- Hides twelve screws at the root of a robot's upper arm, so that their heads can't catch a sleeve or a finger.
- Datum: the shoulder joint's face, 146 mm across, with z along the arm.
- The arm's root flange is 141 mm across and 9 mm thick. The tube above it is 122 mm across up to z 34.
- Screw heads: 8.5 mm across, on a 132 mm circle, tops at z 14.
- It goes on over the arm's far end, 114 mm across, before the elbow is fitted. Later it is pushed down into place.
- A fitter must be able to slide it away without tools.
- It carries no load. Splashes and wiping.
- 1,000 pieces a year.

No screws and no tools means that the ring must hold itself. I mould it in soft TPE, 2 % smaller than what it sits on: about 138 mm at the flange and 120 mm at the tube. Its own stretch grips both, and a pull slides it up the arm. It needs no split, because it goes on over the thin end.

Outside it is moulded just over the joint's 146 mm and stays nearly straight for 17 mm, past the screw heads. Stretched over the flange it grows to about 149 mm there, so its soft edge stands some 1.5 mm proud of the joint all round. Then it slopes in to the tube and ends at 31 mm, still on the part of the tube that is 122 mm across. The slope brings the step at the tube down to a thin lip.

The wall is about 4 mm at the flange and under 3 mm at the upper lip. The slight taper of the outside and of the bore lets it leave the mould.

The model, in build123d:

```python
"""Collar."""

import math
from dataclasses import dataclass
from functools import cache
from build123d import *

HEAD = {2: 3.8, 2.5: 4.5, 3: 5.5, 4: 7, 5: 8.5, 8: 13}  # ISO 4762
CAP_WALL = 2.5
CARRIER = 2.5
BOARD_GAP = 5
READER = 3.5
MAGNET_RING = 3
AIR_GAP = 0.5
BEARING_SHOULDER = 1
FACE_CORD = 1.5
SEAM_SEAL = (1.8, 3)
SKIRT_GAP, SKIRT_STEP = 0.4, 0.4  # a side: round the reducer, and the shoulder of the lip ring's seat


def screw_length(grip, size):
    """The shortest stock screw that goes 1.5 diameters into its thread."""
    return next(n for n in (5, 6, 8, 10, 12, 16, 20, 25, 30, 35, 40, 45) if n >= grip + 1.5 * size)


@dataclass(frozen=True)
class Drive:
    """A drive board: radius, the flats at +x and -y that leads pass, and the mouths of its sockets"""
    r: float
    flat_x: float
    flat_y: float
    axis: tuple  # bus socket, facing -x, for the harness in the joint's own cable tube
    branch: tuple  # bus socket, facing +x, for the harness in the branch
    motor: tuple  # facing +x
    encoder: tuple  # facing -y
    brake: tuple  # facing -y
    pegs: tuple  # holes for the sockets' pegs
    window: tuple  # length and width of the slot in the middle: the bus plug passes it when the board is changed
    bridge: tuple  # x, y, width and length of the gap pad under the power switches


LARGE_DRIVE = Drive(47.5, 35, -42, axis=(-14, -18.5), branch=(17, 18.5), motor=(24.5, -3), encoder=(-6, -39.5), brake=(8, -39.5),
                    pegs=((-7.4, -24.8), (-7.4, -12.2), (10.4, 12.2), (10.4, 24.8)), window=(24, 16), bridge=(26, -3, 15, 28))


@dataclass(eq=False)
class Size:
    """One size of joint. Its z runs from the output seam toward the cap, and x toward the branch."""
    name: str
    d: float  # barrel and branch
    drop: float  # seam to branch axis
    rise: float  # branch axis to the cap's face
    reach: float  # joint axis to the branch's face
    blend: float  # between barrel and branch
    cap_face: float  # inside the cap ring
    cap_circle: float
    cap_screw: float
    wall: float
    mouth: float  # opening under the cap
    branch: tuple  # the branch's face: pilot, bolt circle, screw
    bolt: float  # on both sides of the reducer
    pilot: float  # of the output flange in its link
    flange: float  # thickness of the output flange
    rim: float  # diameter that the skirt clears
    gear: tuple  # hat-type strain wave unit: catalogue size, outer ring, its bolt circle, its height
    gear_rating: float  # N m of the high-torque series, for its rated life at 2000 rpm
    spline: tuple  # circular spline: outside, bolt circle, height of the whole unit
    flex: float  # bore of the flexspline
    hat: tuple  # its rigid rim: bore, thickness
    gear_seal: tuple  # of the crossed-roller bearing: shaft, outside, width
    web: float  # bulkhead that the circular spline is screwed to
    seal: tuple  # shaft, outside, width
    bearing: tuple  # number, bore, outside, width
    circlip: tuple  # snap ring SW: groove, outside, thickness
    tube: tuple  # cable tube: bore, outside
    tube_bearing: tuple  # at its encoder end: number, bore, outside, width
    shaft_bores: tuple  # at the gear and at the brake
    relief: float  # bore between them in the joints that J2 lifts, whose shaft and output flange are lightened; else 0
    motor: tuple  # stator outside, stator bore, rotor bore, stack, end turns
    winding: float  # N m an ampere rms
    cartridge: tuple  # outside, flange, bolt circle, screw
    brake: tuple  # outside, thickness, N m
    posts: tuple  # circle and screw of brake and standoffs
    drive: Drive
    torque: tuple  # N m: motor without end; joint without end (the lesser of 0.75 x motor x ratio and the gear's average limit); joint peak
    speed: float  # degrees a second
    grams: tuple  # the reducer by its catalogue; stator, rotor and brake estimated from their sizes

    def __post_init__(s):
        """The stack from the output to the cap."""
        s.top = s.drop + s.rise - 2 * CAP_WALL
        s.z_ring = s.flange + s.gear[3]
        s.z_gear = s.flange + s.spline[2]
        s.z_front = s.flange + 4  # front bearing
        s.z_web = s.z_gear + s.web
        s.z_seat = s.z_web + s.bolt + 0.5  # the cartridge stands over the screw heads
        s.z_stack = s.z_seat + s.motor[4] + 0.5
        s.z_rear = s.z_stack + s.motor[3] + s.motor[4] + 1.5  # the cartridge's floor
        s.z_fixed = s.z_rear + BEARING_SHOULDER  # rear bearing: it takes the wave generator's thrust both ways
        s.lead_hole = s.motor[4] + 2  # in the cartridge's wall, beside the end turns
        s.z_leads = s.z_rear - 0.3 - s.lead_hole / 2
        s.z_brake = s.z_rear + s.bearing[3] + 2
        s.z_rings = s.z_brake + s.brake[1] + 0.5  # magnet rings
        s.z_carrier = s.z_rings + 2 * (MAGNET_RING + AIR_GAP) + READER
        s.z_board = s.z_carrier + CARRIER + BOARD_GAP
        s.recess = s.spline[1] + HEAD[s.bolt] + 1
        s.cam_seat, s.cam_flats = s.bearing[1] + 3, s.bearing[1] + 1
        s.disc_seat, s.disc_flats = s.bearing[1] - 0.5, s.bearing[1] - 2.5
        s.ring_seat = s.bearing[1] - 3.5
        s.hub = s.tube_bearing[2] + 2.5  # of the carrier: it centres the reader
        s.reader_circle, s.reader = s.hub + 11.5, s.hub + 20.5
        s.grommet_seat = s.tube[0] - 4  # in the carrier
        s.face_seal = s.hat[0] + 3 + FACE_CORD  # mean diameter
        s.seam_seat = s.rim + 2 * (SKIRT_GAP + SKIRT_STEP)
        s.track = s.seam_seat - 2 * SEAM_SEAL[0]  # the output flange's hard rim, on which the lip runs
        s.flange_circle = s.track - 8
        s.key_hole, s.key_pass = s.bolt + 0.5, s.bolt + 1  # for the driver: in the bulkhead, and in the rims of cartridge, carrier and drive
        s.head_pocket = HEAD[s.bolt] + 0.5  # under each key hole: the captive screw rides up into it while the joint is set on its link
        s.z_pocket = screw_length(s.z_ring, s.bolt) + s.bolt + 0.5
        s.key_notch, s.key_notch_depth = 2 * s.bolt, s.top - s.z_carrier + 6.5  # in the mouth, in line with each key hole


SHOULDER = Size("Shoulder", d=146, drop=102, rise=84, reach=89, blend=12, cap_face=124, cap_circle=135, cap_screw=3,
                wall=6.5, mouth=127, branch=(120, 132, 5), bolt=5, pilot=120, flange=5, rim=142, gear=(32, 142, 132, 28), gear_rating=178, spline=(110, 100, 42), flex=80,
                hat=(114, 3.6), gear_seal=(110, 120, 6), web=8, seal=(52, 65, 7), bearing=(6808, 40, 52, 7), circlip=(39, 43.6, 1.5), tube=(22, 25), tube_bearing=(6705, 25, 32, 4), shaft_bores=(32, 30), relief=0,
                motor=(104, 72, 47, 39, 7), winding=0.25, cartridge=(109, 125, 117, 4), brake=(94, 18, 5), posts=(69, 3), drive=LARGE_DRIVE,
                torque=(5.0, 281, 433), speed=120, grams=(2940, 1150, 690, 720))
UPPER_ROOT = 122
ROOT_FLANGE = 141
COLLAR_KNEE, COLLAR_HEIGHT = 17, 31


def broken(corners):
    """A closed outline of (r, z); a third number chamfers that corner."""
    points = []
    for before, (r, z, *size), after in zip(corners[-1:] + corners, corners, corners[1:] + corners[:1]):
        for other in (before, after) if size else ():
            share = size[0] / math.dist((r, z), other[:2])
            points.append((r + (other[0] - r) * share, z + (other[1] - z) * share))
        points += [] if size else [(r, z)]
    return points


def section(corners):
    """The sketch of a turned outline."""
    with BuildSketch(Plane.XZ) as sketch:
        with BuildLine():
            Polyline(broken(corners), close=True)
        make_face()
    return sketch.sketch


def turned(corners):
    with BuildPart() as part:
        revolve(section(corners), Axis.Z)
    return part.part


@cache
def make_collar():
    """An elastic ring, 2 % under the sizes of tube and flange, that hides the screws of the root flange."""
    rim, tube, flange = SHOULDER.d / 2, 0.98 * UPPER_ROOT / 2, 0.98 * ROOT_FLANGE / 2
    return turned([(flange + 0.1, 0), (rim + 0.3, 0), (rim, COLLAR_KNEE), (UPPER_ROOT / 2 + 1.5, COLLAR_HEIGHT), (tube, COLLAR_HEIGHT), (tube + 0.1, COLLAR_HEIGHT - 2.5),
                   (flange - 0.2, COLLAR_KNEE - 1)])


result = make_collar()
```
